Under the glass of a gel viewer, six UV tubes must light an area of 260 x 210 mm evenly at 312 nm. This part carries the tubes and sends their downward light back up. Datum: its centre, x along the tubes.
- Tubes: 16 mm diameter, axes at y = ±17.5, ±52.5 and ±87.5, 18 mm above its upper face. The glass is 32.5 mm above the axes.
- Twelve holders snap into cut-outs 7 (x) by 8 (y) at x = ±148.5. Their feet are 14 mm wide in y.
- Two ballasts hang below on M3 studs, which are pressed into 3 mm holes at x = ±95, y = ±52.5.
- Four M4 posts at x = ±130, y = ±103.
- Tubes, holders and ballasts weigh 0.5 kg.
- It is lowered through an opening 328 mm wide. A fan stands 111.8 mm behind the centre; its screw heads stand 1.65 mm nearer, and the pan is lowered past the upper two.
- 250 a year.

Light that strikes a flat floor between two tubes leaves sideways, and the glass may show stripes. Five ridges, 20 mm wide with 20° flanks, stand midway between the tubes. Light from a tube's axis meets the middle of a flank at atan(12.5 / 16.1) = 38° from vertical. The flank turns it by 2 x 20 = 40°, so it rises almost straight up between the tubes.

The pan is bare aluminium 5052, 1 mm thick, laser cut and bent. Aluminium reflects ultraviolet well, and paint would absorb much of it. All bends share one inside radius of 1 mm.

The ridges leave flat strips about 14.3 mm wide, just enough for the holders' 14 mm feet. They run the full 312 mm and also stiffen the sheet over the 260 mm between posts, where it carries 0.5 kg.

A depth of 218 mm leaves 2.8 mm to the fan, but only 1.15 mm to its screw heads on the way down. At 312 mm long, the pan passes the opening with 8 mm at each end.

The part in build123d (millimetres):

```python
"""Lamp pan. Ridges between the tubes mirror their light upward."""

from math import atan2, cos, degrees, radians, sin, tan
from build123d import *

clear4 = 4.5
tube_pitch = 35
pan_t = 1
ridge_w = 20
ridge_angle = 20
tubes = [(k - 2.5) * tube_pitch for k in range(6)]
holder_x, holder_hole = 148.5, (8, 7)
ballasts, ballast_ear = (tubes[1], tubes[4]), 95
pan_posts = [(x, y) for x in (-130, 130) for y in (-103, 103)]


def turned(radius, angle):
    return radius * cos(radians(angle)), radius * sin(radians(angle))


def rounded(corners, inset=0):
    """A polygon of (x, y, corner radius)."""
    with BuildSketch() as shape:
        Polygon(*[c[:2] for c in corners], align=None)
        for x, y, *radius in corners:
            if any(radius):
                fillet(shape.vertices().sort_by_distance((x, y, 0))[0], radius[0])
        if inset:
            offset(amount=-inset, kind=Kind.INTERSECTION)
    return shape.sketch


def folded(t, *points):
    """The section of bent sheet that lies left of a run of (x, y); inside radius t, or a point's third number."""
    heads = [atan2(b[1] - a[1], b[0] - a[0]) for a, b in zip(points, points[1:])]
    near, far = [], []
    for (x, y, *given), a, b in zip(points, heads[:1] + heads, heads + heads[-1:]):
        turn, r = atan2(sin(b - a), cos(b - a)), given[0] if given else t
        dx, dy = turned(t / cos(turn / 2), degrees(a + turn / 2) + 90)
        near.append((x, y, turn and r + t * (turn > 0)))
        far.append((x + dx, y + dy, turn and r + t * (turn < 0)))
    return rounded(near + far[::-1])


def pierce(plane, d, places):
    """Holes through the wall that lies on a plane."""
    with Locations(*[plane * Pos(*p) for p in places]):
        Cylinder(d / 2, 4, mode=Mode.SUBTRACT)


def block(length, width, z0, z1, places=((0, 0),), mode=Mode.ADD):
    with Locations(*[(x, y, (z0 + z1) / 2) for x, y in places]):
        Box(length, width, z1 - z0, mode=mode)


ridge = [(-ridge_w / 2, 0), (0, ridge_w / 2 * tan(radians(ridge_angle))), (ridge_w / 2, 0)]
with BuildPart() as pan:
    with BuildSketch(Plane.YZ):
        add(folded(pan_t, (-109, 0), *[(y + tube_pitch / 2 + dy, z) for y in tubes[:-1] for dy, z in ridge], (109, 0)))
    extrude(amount=156, both=True)
    block(*reversed(holder_hole), 0, pan_t, [(x, y) for x in (-holder_x, holder_x) for y in tubes], Mode.SUBTRACT)
    pierce(Plane.XY, clear4, pan_posts)
    pierce(Plane.XY, 3, [(x, y) for y in ballasts for x in (-ballast_ear, ballast_ear)])

result = pan.part
```
